Seal the place where a mains cord enters a plastic control box that lies outdoors on the ground.

- Cord: round rubber jacket, 8.5 mm.
- Wall: 2.8 mm thick, leaning 2 degrees, with a plain round hole of 18 mm. The hole is this wide because lugged cores pass through it before the seal is fitted.
- Outside, the wall is flat for 17 mm round the hole's centre.
- Inside, a cable clamp begins 5.5 mm behind the wall. It takes all pull on the cord.
- The part is slid along the cord and pushed into the wall from outside, by hand, and must then stay put.
- Splashing water from all sides (IP54), sun, -25 to +40 C.
- Quantity: 30,000 a year.

Two leak paths need closing, along the jacket and round the hole, and one ring of rubber squeezed between them closes both. EPDM stands sun and cold, and it is soft enough for an undercut to strip from the mould.

The neck is 18.4 mm across for the 18 mm hole, and the bore is 7.2 mm for the 8.5 mm jacket. The rubber is 5.6 mm thick when free and has 4.75 mm of room, a squeeze of 15%.

The neck is as long as the wall is thick. Behind it a bead of 21 mm snaps past the hole. Its tip tapers to 17.4 mm so that it enters by hand, and it ends 3 mm behind the wall, clear of the clamp. Outside, a 28 mm flange stops the push and covers the hole's edge. The bore opens by 0.8 mm a side at the outer end, where the jacket is pushed in.

It is moulded in halves that part along the axis, round a pin.

The model, in OpenSCAD:

```openscad
// Cord grommet.

$fn = 96;

CORD_D = 8.5;
SQUEEZE = 0.15;
LEAD_IN = 0.8;  // where a jacket is pushed into rubber
WALL = 2.8;
ENTRY_D = 18;
GROMMET_D = 28;

// Its radius, such that the rubber between jacket and wall is squeezed.
function grommet_bore(d) = ENTRY_D / 2 + 0.2 - (ENTRY_D - d) / 2 / (1 - SQUEEZE);

bore = grommet_bore(CORD_D);
neck = ENTRY_D / 2 + 0.2;
face = GROMMET_D / 2;

rotate_extrude()
    polygon([
        [bore, -WALL - 3],
        [neck - 0.5, -WALL - 3],
        [neck + 1.3, -WALL - 0.8],
        [neck + 1.3, -WALL],
        [neck, -WALL],
        [neck, 0],
        [face, 0],
        [face, 1.8],
        [face - 2.2, 3.6],
        [face - 2.6, 5.2],
        [face - 3.8, 5.2],
        [face - 4.4, 4.6],
        [bore + LEAD_IN, 4.6],
        [bore, 4.6 - 2 * LEAD_IN]
    ]);
```
